Pushing at least 250 litres of pool water a minute upward through a 70 mm duct is this piece's job, with a motor that gives 0.13 N m at 2,800 rpm, anticlockwise seen from above. The motor's upright 8 mm shaft has a flat, 3 mm from its axis, over the last 12 mm and an M4 thread in its end. Measured from that end, a seal housing lies 24 mm below and a finger guard begins 6 mm above. A filter ahead of it stops grains over 0.2 mm, the owner's dealer must be able to take it off, and 20,000 are made a year.

An axial screw suits this large flow at low pressure. With 50 mm pitch, 2,800 rpm and a third of slip the water moves at 1.6 m/s. Through the ring between the 15 mm hub and the 68 mm tips that gives about 320 l/min, to be tested. The tips clear the duct by about 1 mm.

Each of the three blades is swept through 96° and trimmed by 8° at both ends, so it wraps 80°, less than a third of a turn. Seen from above they don't overlap, so the mould opens straight without slides, its parting following the blades. Measured upright they are 2.2 mm thick; square to their faces that is 2.1 mm at the tips and 1.5 mm at the steeper roots. Their outer corners are rounded.

Glass-filled polypropylene is stiff enough for thin blades and takes up hardly any water. The hub's bore has the shaft's flat, so the torque doesn't rest on the screw, and a 2.5 mm floor over the shaft's end takes the M4 screw. Undoing it frees the impeller. The whole piece is 15.5 mm high and ends below the guard.

The part in FreeCAD (millimetres):

```python
"""Impeller. Z runs up from the hub's underside; the shaft's end is at 12."""

import math
import FreeCAD as App
import Part
from FreeCAD import Vector


def sin(angle):
    return math.sin(math.radians(angle))


def cos(angle):
    return math.cos(math.radians(angle))


def tan(angle):
    return math.tan(math.radians(angle))


def polar(radius, angle, level):
    return Vector(radius * cos(angle), radius * sin(angle), level)


WALL = 2.5
RIB_DRAFT = 0.6
SHAFT_D = 8
SHAFT_FLAT = 3
IMPELLER_D = 68
IMPELLER_PITCH = 50
IMPELLER_BORE, BLADES, BLADE_WRAP = 12, 3, 96
ORIGIN, UP = Vector(0, 0, 0), Vector(0, 0, 1)


def cone(d, start, end, draft=0):
    """Round, d across at level start, narrowing toward level end by the draft."""
    base, way, height = Vector(0, 0, start), Vector(0, 0, end - start), abs(end - start)
    if draft:
        solid = Part.makeCone(d / 2, d / 2 - height * tan(draft), height, base, way)
    else:
        solid = Part.makeCylinder(d / 2, height, base, way)
    # Keeps the seam clear of the blades' ends and the shaft's flat
    return solid.rotated(ORIGIN, UP, math.degrees(math.atan2(4, 3)))


def ring_of(count, shape):
    return [shape.rotated(ORIGIN, UP, 360 * k / count) for k in range(count)]


def flatted(d, flat, start, end, draft=0):
    flat_end = flat - abs(end - start) * tan(draft)
    side = Part.makePolygon([Vector(-d, -d, start), Vector(flat, -d, start),
                             Vector(flat_end, -d, end), Vector(-d, -d, end), Vector(-d, -d, start)])
    return cone(d, start, end, draft).common(Part.Face(side).extrude(Vector(0, 2 * d, 0)))


BLADE_THICK, IMPELLER_HUB_D = 2.2, 15


def blade_sweep(r0, r1, low, high):
    """A radial section carried up the blade's left-hand helix: turning anticlockwise, seen from above, the blade lifts the water."""
    cuts = []
    for k in range(9):
        a = BLADE_WRAP * k / 8
        section = Part.makePolygon([Vector(r, 0, z) for r, z in
                                    ((r0, low), (r1, low), (r1, high), (r0, high), (r0, low))])
        section.Placement = App.Placement(Vector(0, 0, a * IMPELLER_PITCH / 360), App.Rotation(UP, -a))
        cuts.append(section)
    return Part.makeLoft(cuts, True, False, False, 8)


top = BLADE_WRAP * IMPELLER_PITCH / 360 + BLADE_THICK

corners = [Vector(0, 0, -1), polar(38, 8 - BLADE_WRAP, -1), polar(52, -BLADE_WRAP / 2, -1), polar(38, -8, -1)]
petal = Part.Face(Part.makePolygon(corners + corners[:1])).extrude(Vector(0, 0, 21))
petal = petal.makeFillet(9, [e for e in petal.Edges
                             if abs(math.hypot(e.CenterOfMass.x, e.CenterOfMass.y) - 38) < 0.01])

# The hub is drafted upward, and downward under each blade
root = cone(IMPELLER_HUB_D + 0.6, 0, top, -RIB_DRAFT).common(blade_sweep(5, 12, -20, BLADE_THICK / 2))
blade = blade_sweep(5, IMPELLER_D / 2, 0, BLADE_THICK).common(petal)
impeller = cone(IMPELLER_HUB_D, 0, top, RIB_DRAFT)
impeller = impeller.fuse(ring_of(BLADES, root) + ring_of(BLADES, blade)).removeSplitter()
impeller = impeller.cut([flatted(SHAFT_D + 0.1, SHAFT_FLAT + 0.05, IMPELLER_BORE, 0, -RIB_DRAFT),
                         cone(4.4, 0, top),
                         cone(9, IMPELLER_BORE + WALL, top)]).removeSplitter()

result = impeller
Part.show(result)
```
